Four identical legs carry a toy bear of at most 75 g; at 150 bears a year that makes 600.

What the leg meets, measured down from its top face:
- Above: a flat brass washer, 9 mm across.
- Inside: a 4 mm threaded sleeve that hangs 11.9 mm down from the top face and is bonded in.
- From below: an M3 socket screw, head 5.5 mm across and 3 mm high, which seats on the sleeve's end and holds the leg up.
- Beside it: corners of the body that hang 7.5 mm below the top face and must stay at least 6 mm off the table.

A child may pull the leg straight down with 70 N. It stands on furniture, so no metal may touch the table. It should be white, of natural material, and need no special tooling.

Beech dowel, turned and drilled, needs no tooling and takes white paint. The hanging corners ask for at least 13.5 mm of length. I take 16 mm, which keeps them 8.5 mm off the table.

A 4.1 mm bore leaves a thin glue gap round the sleeve, and a 0.3 mm chamfer at its top leads the sleeve in. From the sole, a 5.7 mm counterbore goes 16 − 11.9 = 4.1 mm deep, so its floor lies flush with the sleeve's end. The 3 mm screw head then sits 1.1 mm inside the sole, clear of the furniture.

At a diameter of 9.5 mm the wall round the counterbore is 1.9 mm. The foot's edge is rounded by 0.8 mm, which leaves a flat ring 1.1 mm wide to stand on.

Under the 70 N pull the screw head bears on a ring from 4.1 to 5.5 mm, 10.6 mm². That is 6.6 MPa along the grain, which beech carries easily even if the glue fails.

The part in CadQuery (millimetres):

```python
"""Leg; z = 0 is the sole, and the top face lies at z = LEG_H."""

import cadquery as cq

HIDE = 2.0  # leather of the bear's belly, which lies on the washer
GRIP = 0.8  # the tightened screw squeezes that leather to this share of its thickness
LEG_D = 9.5
LEG_H = 16.0
FOOT_R = 0.8
WASHER_T = 1.5
SLEEVE_L = 15.0
LEG_BORE_D, SOLE_BORE_D, LEAD_IN = 4.1, 5.7, 0.3
SOLE_DEPTH = LEG_H + WASHER_T + GRIP * HIDE - SLEEVE_L  # the sleeve ends flush with this counterbore, so its length sets the squeeze of the belly

result = (
    cq.Workplane("XY")
    .circle(LEG_D / 2)
    .extrude(LEG_H)
    .faces("<Z")
    .edges()
    .fillet(FOOT_R)
    .faces("<Z")
    .workplane()
    .cboreHole(LEG_BORE_D, SOLE_BORE_D, SOLE_DEPTH)
    .faces(">Z")
    .edges(cq.selectors.RadiusNthSelector(0))
    .chamfer(LEAD_IN)
)
```
